We want the soft outer body for the supply end of a mains cable: the part that a hand holds, and that leads the cord away. Depths run from the plug's mouth.

1. Ahead of it, a rigid nylon shroud, about 27 x 19 mm, ends at 19 mm. Its carrier, 20.8 x 10.6 mm, runs on to 26 mm. Two lips, 17 mm wide and 0.7 mm high, stand above and below it over the last 1.4 mm. Ahead of the lips, from 21 to 24.6 mm, three windows, 4 mm wide and 7 mm apart between centres, open the cells round the pins' crimps above and below. Nylon and PVC do not bond.
2. Inside, a PVC wedge narrows from 19.4 x 10 mm at 27.6 mm to 9 x 8.4 mm at 38 mm and ends at 41.5 mm. Its PVC also fills the carrier's cells, and the windows to within 0.3 mm of the carrier's face.
3. The cord has a 5.6 mm PVC jacket.
4. Cord pull 60 N; hand pull up to 50 N.
5. The cord may be led off sideways without kinking.
6. The plug is at most 70 mm long in all, with a flat place for marks.
7. 500,000 a year.

Plasticised PVC is shot round the carrier, the wedge and the jacket. It fuses to the last two and flows in ahead of the carrier's lips, which then hold it: 60 / (2 x 17 x 0.7) = 2.5 MPa.

The grip is a plain box, 23 x 15 mm, from the shroud to 38 mm. It leaves about 1.1 mm over the sides of the carrier. Above and below, a panel 18 x 10 mm is sunk by 0.4 mm for marks; over the lips 1.1 mm of PVC still remains.

The guard tapers from 13 to 10.5 mm over 22.5 mm. Five slots, 1.5 mm wide, cut it alternately from left and right, so it bends in a curve. A sloped gusset, 14.5 x 13.5 mm at its foot, eases the step from box to guard. The plug comes to 60.5 mm. Bending is still to be tested.

The model, in CadQuery:

```python
"""C14 overmould."""

from math import radians, tan
import cadquery as cq

DRAFT, CORE_DRAFT = 1, 0.6
POLE_PITCH = 14
CORD_D = 5.6
JACKET_Y = 33.5  # where the jacket ends in the plug
GUARD_ROOT_D, GUARD_END_D, GUARD_L, GUARD_R = 13, 10.5, 22.5, 0.6
GAP_W, GAP_PITCH, GAP_FIRST, GAP_LAP, GAPS = 1.5, 3.3, 5.5, 1, 5
C14_INNER, INNER_BACK = (19.4, 10, 1), (9, 8.4, 3)
INNER_LAND, WEDGE_END = 1.6, 38
SLEEVE_L = 3.5  # the inner mould holds the jacket so far into the guard's root
SHROUD_L = 19
BOSS_W, BOSS_H, BOSS_END, BOSS_R = 20.8, 10.6, 26, 1.5
CELL_Y = 21
LIP_W, LIP_H, LIP_L = 17, 0.7, 1.4  # hook into the overmould
KEY_W, KEY_L = 4, 3.6  # windows in the cells, through which the pins are crimped and both shots of PVC fuse
KEY_Y = CELL_Y + KEY_L / 2
GRIP_W, GRIP_H, GRIP_R, C14_END = 23, 15, 1, 38
GUSSET_W, GUSSET_H, GUSSET_R, GUSSET_L, GUSSET_ANGLE = 14.5, 13.5, 5.5, 4.5, 15
PANEL_W, PANEL_Y, PANEL_END, PANEL_NECK_W, PANEL_R, PANEL_DEPTH = 18, 26.5, 36.5, 14, 0.8, 0.4
GATES = {
    "Shroud": (0, BOSS_END, BOSS_H / 2),
    "C14 inner mould": (C14_INNER[0] / 2, BOSS_END + INNER_LAND / 2, 0),
}
SIDE_STUB, SPRUE_STUB = (0.3, 1.7, 2.7), (1.5, 0.3, 1.5)


def across(y):
    """The workplane across an end at y: its x is x, and it faces the cord."""
    return cq.Workplane(cq.Plane(origin=(0, y, 0), xDir=(1, 0, 0), normal=(0, 1, 0)))


def rounded(w, h, r):
    return cq.Sketch().rect(w, h).vertices().fillet(r)


def grip_section(w, h, r):
    """A rounded rectangle whose sides lean in from mid height."""
    top = w / 2 - tan(radians(DRAFT)) * h / 2
    points = [(w / 2, 0), (top, h / 2), (-top, h / 2), (-w / 2, 0), (-top, -h / 2), (top, -h / 2), (w / 2, 0)]
    return cq.Sketch().polygon(points).vertices(">Y or <Y").fillet(r)


def inner_outside():
    """The inner mould: a wedge over the cores and a sleeve on the jacket. It also fills the cells round the crimps."""
    sections = [
        grip_section(*section).moved(cq.Location(cq.Vector(0, 0, y - CELL_Y)))
        for y, section in (
            (CELL_Y, C14_INNER),
            (BOSS_END + INNER_LAND, C14_INNER),
            (WEDGE_END, INNER_BACK),
            (C14_END + SLEEVE_L, INNER_BACK),
        )
    ]
    return across(CELL_Y).placeSketch(*sections).loft(ruled=True)


def guard(y):
    """The tapering cord guard. Its gaps, half rings, alternate left and right."""
    cone = (
        cq.Workplane("XY")
        .polyline([(0, y - 1), (GUARD_ROOT_D / 2, y - 1), (GUARD_END_D / 2, y + GUARD_L - GUARD_R), (0, y + GUARD_L)])
        .close()
        .revolve(360, (0, 0, 0), (0, 1, 0))
        .edges("%CIRCLE")
        .edges(">Y")
        .fillet(GUARD_R)
    )
    spread = 2 * GUARD_ROOT_D * tan(radians(DRAFT))
    for k in range(GAPS):
        gap = (
            cq.Workplane("XY")
            .center(-((-1) ** k) * (GUARD_ROOT_D / 2 - GAP_LAP), y + GAP_FIRST + k * GAP_PITCH)
            .rect(GUARD_ROOT_D, GAP_W)
            .workplane(offset=GUARD_ROOT_D)
            .rect(GUARD_ROOT_D + spread, GAP_W + spread)
            .loft(ruled=True)
        )
        cone = cone.cut(gap).cut(gap.mirror("XY"))
    return cone


def make_boss():
    """The shroud's pin carrier, as far as it stands in the overmould."""
    boss = across(SHROUD_L).placeSketch(rounded(BOSS_W, BOSS_H, BOSS_R)).extrude(BOSS_END - SHROUD_L, taper=CORE_DRAFT)
    lip = across(BOSS_END - LIP_L).rect(LIP_W, BOSS_H + 2 * LIP_H).extrude(LIP_L)
    windows = cq.Workplane("XY", origin=(0, KEY_Y, 0)).rarray(POLE_PITCH / 2, 1, 3, 1).box(KEY_W, KEY_L, BOSS_H)
    return boss.union(lip).cut(windows)


def c14_insert():
    """What stands in the mould for the last shot."""
    jacket = across(JACKET_Y).circle(CORD_D / 2).extrude(2 * GUARD_L)
    insert = make_boss().union(inner_outside()).union(jacket)
    for piece, stub in (("Shroud", SPRUE_STUB), ("C14 inner mould", SIDE_STUB)):
        insert = insert.union(cq.Workplane("XY", origin=GATES[piece]).box(*stub))
    return insert


def c14_outside():
    body = (
        cq.Workplane("XY", origin=(0, C14_END / 2, 0))
        .rect(GRIP_W, C14_END)
        .extrude(GRIP_H / 2, taper=DRAFT)
        .cut(cq.Workplane("XY").box(2 * GRIP_W, 2 * SHROUD_L, 2 * GRIP_H))
    )
    body = body.edges().filter(lambda e: e.Center().z > 1 and e.Center().y > SHROUD_L + 1).fillet(GRIP_R)

    # label panel
    floor = GRIP_H / 2 - PANEL_DEPTH
    panel = (
        cq.Workplane("XY", origin=(0, (PANEL_Y + PANEL_END) / 2, floor))
        .placeSketch(rounded(PANEL_W, PANEL_END - PANEL_Y, PANEL_R))
        .extrude(GRIP_H)
    )
    neck = cq.Workplane("XY", origin=(0, PANEL_END / 2, floor)).rect(PANEL_NECK_W, PANEL_END).extrude(GRIP_H)
    body = body.cut(panel.union(neck))
    body = body.union(body.mirror("XY"))

    # gusset at the guard's root
    gusset = (
        across(C14_END - GRIP_R / 2)
        .placeSketch(rounded(GUSSET_W, GUSSET_H, GUSSET_R))
        .extrude(GUSSET_L, taper=GUSSET_ANGLE)
    )
    return body.union(guard(C14_END)).union(gusset)


result = c14_outside().cut(c14_insert())
```
